- Last member of a servo: takes torque from a pinion and turns the user's horn.
- Heights from the shaft's lower end.
- Bearings: 4 mm bore from −0.1 to 3.9; 6 mm bore from 17.45 to 22.45. The shaft must lift out upward by hand.
- Pinion: 12 teeth, module 0.4, 20°, shift +0.4, hardened, 11 mm away, teeth from 12.05 to 17.15.
- Room: 18 mm across at the pinion's teeth; below them, radius 3 at most, because other wheels pass. Housing hole 6.4 mm up to 23.85.
- Horn: 25-tooth spline, 5.9 mm, M3 screw, 4 mm of engagement; tip up to 30.
- Lower end takes a sensor holder's 1.98 mm peg, 2.5 long.
- 2.5 N m and 100 N sideways at the tip, for seconds; 0.8 N m steadily.
- No hob of ours cuts the spline.
- 20,000 a year.

The spline cannot be hobbed here, and 20,000 a year carries a mould. So wheel, shaft and spline are one metal injection moulding in stainless 420, hardened to 50 HRC. No joint between them has to pass 2.5 N m.

The centres give 43 teeth. The wheel is 4.8 mm wide for the 291 N at its pitch circle, with moulded root radii of 0.2 mm. It is cored from below to a 2.2 mm web, which leaves a 1.3 mm rim; even walls shrink evenly.

Both journals are ground, 0.01 mm under the bearing bores, so the shaft lifts out. Between the lower bearing and the wheel the shank is 4.8 mm, clear of the passing wheels. A 7.4 mm shoulder meets the upper inner ring, with 0.1 mm of end play.

The spline stands 4.8 mm above the housing. With the M3 thread inside, its 5.3 mm root twists at 95 MPa. The thread is 6 mm long, tapped in a moulded core hole.

CAD program (build123d, mm):

```python
"""Output shaft, with its lower end on z = 0. The levels among the constants, such as SPLINE_TOP and CEILING, count from a plane in the housing 10.15 above that end; taking off SHAFT_Z gives heights from the end."""

import math
from collections import namedtuple
from build123d import *

TOP_H = 11.5
LEAD_IN = 0.3  # chamfer on seats and spigots
PAD_H = 1.6
PAD_TOP = TOP_H + PAD_H
Gear = namedtuple("Gear", "module teeth shift backlash")
PRESSURE_ANGLE = 20
WHEEL_1 = Gear(0.3, 50, -0.45, 0.02)
PINION_1, WHEEL_2 = Gear(0.3, 13, 0.45, 0.015), Gear(0.3, 51, -0.45, 0.02)
PINION_2, WHEEL_3 = PINION_1, WHEEL_2
PINION_3, OUTPUT_WHEEL = Gear(0.4, 12, 0.4, 0.01), Gear(0.4, 43, -0.4, 0.03)
GEAR_EDGE = 0.1
TOOTH_PRESS = 0.02  # interference of toothed press fits


def tip_d(gear):
    return gear.module * (gear.teeth + 2 + 2 * gear.shift)


Cluster = namedtuple("Cluster", "wheel width pinion length socket pilot collar above crest bore")
FIRST = Cluster(WHEEL_1, 1.2, PINION_1, 3, 4.2, 3.5, 3.3, 0.2, 0.01, 2.05)
SECOND = FIRST._replace(wheel=WHEEL_2, width=1.4, pinion=PINION_2, length=4.1, crest=TOOTH_PRESS, bore=2.03)
THIRD = Cluster(WHEEL_3, 2.2, PINION_3, 7.3, 5, 4.2, 4, 0.25, SECOND.crest, SECOND.bore)
FIRST_RIM_L = 2.3
GEAR_GAP = 0.3  # between a wheel's face and the next
TIP_GAP = 0.2  # between a wheel and the case
END_PLAY = 0.05  # at each thrust face
PIN_EDGE = 0.1
REAM_STOCK, REAM_SHORT = 0.1, 0.5  # a reamed blind hole keeps its drilled size at the floor
SPLINE_TEETH, SPLINE_D, SPLINE_ROOT = 25, 5.9, 5.3  # gaps of 90 degrees
SPLINE_TOP = 18.5
SPLINE_EDGE = 0.3
HORN_THREAD, HORN_THREAD_L, HORN_HOLE_L = 3, 6, 8
UPPER_BEARING = (6, 13, 5)  # 686-2RS
LOWER_BEARING = (4, 9, 4)  # 684-ZZ
BEARING_SLIP = 0.01  # journals g6: with the top case off, the output lifts out by hand
BEARING_FLOAT = 0.1  # the output's end play between the inner rings
LIP_T = 0.8
UPPER_BEARING_TOP = PAD_TOP - LIP_T
CEILING = UPPER_BEARING_TOP - UPPER_BEARING[2]
OUTPUT_WHEEL_W = 4.8
OUTPUT_WHEEL_Z = CEILING - GEAR_GAP - OUTPUT_WHEEL_W
THIRD_Z = OUTPUT_WHEEL_Z - GEAR_GAP - THIRD.width
FIRST_Z = THIRD_Z - END_PLAY - FIRST.above - FIRST.length
FIRST_FLOOR = FIRST_Z - FIRST_RIM_L - TIP_GAP
LOWER_BEARING_TOP = FIRST_FLOOR - 0.2
LOWER_BEARING_Z = LOWER_BEARING_TOP - LOWER_BEARING[2]
SHOULDER_D = 7.4  # under the upper inner ring
SHANK_D, SHANK_R = 4.8, 0.5  # at the lower bearing, and its fillet under the web
WEB_T, RECESS_D = 2.2, 13.2  # the wheel is cored out from below
TOOTH_ROOT_R = 0.2  # moulded at the roots of the wheel's teeth
HORN_CORE_D, HORN_CORE_L = 2.4, 12
MOULD_DRAFT = 0.6  # on shank, recess and core; teeth and spline leave the mould straight
SPLINE_Z = UPPER_BEARING_TOP + LEAD_IN  # the teeth rise out of the journal's lead-in
SHAFT_Z = LOWER_BEARING_Z + BEARING_FLOAT
PEG_D = 2
PEG_HOLE_L = 3.2
DRILL_POINT = 118
PITCH = {1.6: 0.35, 2: 0.4, 3: 0.5}


def teeth_outline(gear, tip, thinner=0, root=None):
    """Involute teeth up to the diameter tip; one tooth lies on +x."""
    pressure = math.radians(PRESSURE_ANGLE)
    pitch_r = gear.module * gear.teeth / 2
    base_r = pitch_r * math.cos(pressure)
    root_r = root / 2 if root else pitch_r - gear.module * (1.25 - gear.shift)
    tooth = gear.module * (math.pi / 2 + 2 * gear.shift * math.tan(pressure)) - gear.backlash - thinner

    def flank(r, middle, side):
        roll = math.acos(min(base_r / r, 1))
        half = tooth / 2 / pitch_r + math.tan(pressure) - pressure - math.tan(roll) + roll
        return r * math.cos(middle + side * half), r * math.sin(middle + side * half)

    step = 2 * math.pi / gear.teeth
    radii = (root_r, (root_r + tip / 2) / 2, tip / 2)
    edges = []
    for k in range(gear.teeth):
        rising = [flank(r, k * step, -1) for r in radii]
        falling = [flank(r, k * step, 1) for r in reversed(radii)]
        crest = (tip / 2 * math.cos(k * step), tip / 2 * math.sin(k * step))
        edges += [Edge.make_three_point_arc(*rising), Edge.make_three_point_arc(rising[-1], crest, falling[0]),
                  Edge.make_three_point_arc(*falling), Edge.make_line(falling[-1], flank(root_r, (k + 1) * step, -1))]
    return Face(Wire(edges))


def tooth_gaps(gear, radius=0):
    """What the hob takes out of a blank, or the mould keeps free; radius: at the roots of moulded teeth, which no hob rounds."""
    tip = tip_d(gear) + 0.02
    teeth = teeth_outline(gear, tip)
    if radius:
        teeth = teeth.fillet_2d(radius, teeth.vertices().sort_by_distance((0, 0, 0))[:2 * gear.teeth])
    return Face(Wire.make_circle(tip / 2 + 1), [teeth.outer_wire()])


def spline_gaps():
    """The spline's V gaps; a tooth lies on +x."""
    deep = (SPLINE_D - SPLINE_ROOT) / 2 + 0.05
    with BuildSketch() as gaps:
        with PolarLocations(SPLINE_ROOT / 2, SPLINE_TEETH, 180 / SPLINE_TEETH):
            Polygon((0, 0), (deep, -deep), (deep, deep), align=None)
    return gaps.sketch


def disc(d, x):
    return Face(Wire.make_circle(d / 2, Plane((x, 0, 0))))


def turned(*points):
    """The half section of a round piece about z, from (diameter, z) corners."""
    return Face(Wire.make_polygon([(d / 2, 0, z) for d, z in points]))


def drafted(outline, narrow, wide, angle, radius=0, level=None):
    """A cast form between two heights, tapering toward narrow, where its edge has that radius; it has the outline at level, or else at narrow."""
    level, way = narrow if level is None else level, math.copysign(1, narrow - wide)
    forms = []
    for face in outline.faces():
        with BuildPart() as form:
            extrude(face.moved(Pos(0, 0, wide)), abs(narrow - wide), dir=(0, 0, way))
            draft(form.faces() - form.faces().filter_by(Plane.XY), Plane((0, 0, level), z_dir=(0, 0, way)), angle)
            if radius:
                fillet(form.edges().group_by(Axis.Z)[-1 if way > 0 else 0], radius)
        forms.append(form.part)
    return forms


def pin_hole(d, depth, way, place=(0, 0), angle=180):
    """A chamfered and reamed blind hole from place; way: 1 if it is drilled upward; angle: of the drill's point."""
    drill, reamed = round(d - REAM_STOCK, 1), depth - REAM_SHORT
    point = round(drill / 2 / math.tan(math.radians(angle / 2)), 3)
    section = ((0, 0), (d + 2 * PIN_EDGE, 0), (d, PIN_EDGE), (d, reamed), (drill, reamed), (drill, depth), (0, depth + point))
    return Solid.revolve(turned(*((across, way * z) for across, z in section)), 360, Axis.Z).moved(Location(place))


def tapped_hole(thread, length, depth, x=0, y=0, z=0, way=1):
    """A thread of that length in a deeper core hole."""
    core = thread - PITCH[thread]
    point = core / 2 / math.tan(math.radians(DRILL_POINT / 2))
    section = turned((0, 0), (thread, 0), (thread, way * length), (core, way * length), (core, way * depth), (0, way * (depth + point)))
    return Solid.revolve(section, 360, Axis.Z).moved(Location((x, y, z)))


def mouth(d, x, z, way, size=LEAD_IN):
    """The lead-in of a bore that runs from z upward (way 1) or downward (way -1)."""
    section = turned((0, 0), (d + 2 * size, 0), (d, way * size), (0, way * size))
    return Solid.revolve(section, 360, Axis.Z).moved(Location((x, 0, z)))


def shaft_section(stock=0):
    """Lower journal, shank, cored wheel, shoulder, upper journal and spline; stock: left on the journals' free ends, which then have draft."""
    lower, upper = (bearing[0] - BEARING_SLIP + stock for bearing in (LOWER_BEARING, UPPER_BEARING))
    tip, c, e, flare = tip_d(OUTPUT_WHEEL), LEAD_IN + stock / 2, GEAR_EDGE, 2 * math.tan(math.radians(MOULD_DRAFT))
    shank, wheel, shoulder, spline, top = (z - SHAFT_Z for z in (LOWER_BEARING_TOP, OUTPUT_WHEEL_Z, CEILING - BEARING_FLOAT, SPLINE_Z, SPLINE_TOP))
    face = wheel + OUTPUT_WHEEL_W
    web, taper = face - WEB_T, flare if stock else 0
    return [(lower - 2 * c, 0), (lower, c), (lower + taper * (shank - c), shank), (SHANK_D, shank), (SHANK_D + flare * (web - shank), web),
            (RECESS_D - flare * (web - wheel), web), (RECESS_D, wheel), (tip, wheel), (tip, face - e), (tip - 2 * e, face), (SHOULDER_D, face),
            (SHOULDER_D, shoulder), (upper + taper * UPPER_BEARING[2], shoulder), (upper, spline - c), (SPLINE_ROOT, spline), (SPLINE_ROOT, top)]


def blank(outside, bore=0, lead_in=0):
    """The half section of a turned blank, with its bore chamfered at both ends."""
    top = outside[-1][1]
    inside = [(bore + 2 * lead_in, top), (bore, top - lead_in), (bore, lead_in), (bore + 2 * lead_in, 0)] if lead_in else [(bore, top), (bore, 0)]
    return turned(*outside, *inside)


def shaft_moulding(stock=0):
    """The output shaft without its holes."""
    foot, top = UPPER_BEARING_TOP - SHAFT_Z, SPLINE_TOP - SHAFT_Z
    wheel = OUTPUT_WHEEL_Z - SHAFT_Z
    with BuildPart() as spline:
        revolve(turned((0, foot), (SPLINE_D, foot), (SPLINE_D, top - SPLINE_EDGE), (SPLINE_D - 2 * SPLINE_EDGE, top), (0, top)), Axis.Z)
        extrude(spline_gaps(), top, dir=(0, 0, 1), mode=Mode.SUBTRACT)
    with BuildPart() as shaft:
        revolve(blank(shaft_section(stock)), Axis.Z)
        web = wheel + OUTPUT_WHEEL_W - WEB_T
        fillet(shaft.edges().filter_by(GeomType.CIRCLE).filter_by_position(Axis.Z, web - 0.01, web + 0.01), SHANK_R)
        with BuildSketch(Plane.XY.offset(wheel)):
            add(tooth_gaps(OUTPUT_WHEEL, TOOTH_ROOT_R))
        extrude(amount=OUTPUT_WHEEL_W, mode=Mode.SUBTRACT)
        add(spline.part)
    return shaft.part


def horn_core():
    """The moulded hole that the horn's thread is tapped in; it runs on into the wheel's hub."""
    top = SPLINE_TOP - SHAFT_Z
    return drafted(disc(HORN_CORE_D, 0), top - HORN_CORE_L, top, MOULD_DRAFT, level=top)[0]


length = SPLINE_TOP - SHAFT_Z
with BuildPart() as shaft:
    add(shaft_moulding())
    add(horn_core(), mode=Mode.SUBTRACT)
    add([tapped_hole(HORN_THREAD, HORN_THREAD_L, HORN_HOLE_L, z=length, way=-1), mouth(HORN_THREAD, 0, length, -1, GEAR_EDGE)], mode=Mode.SUBTRACT)
    add(pin_hole(PEG_D, PEG_HOLE_L, 1, angle=DRILL_POINT), mode=Mode.SUBTRACT)

result = shaft.part
```
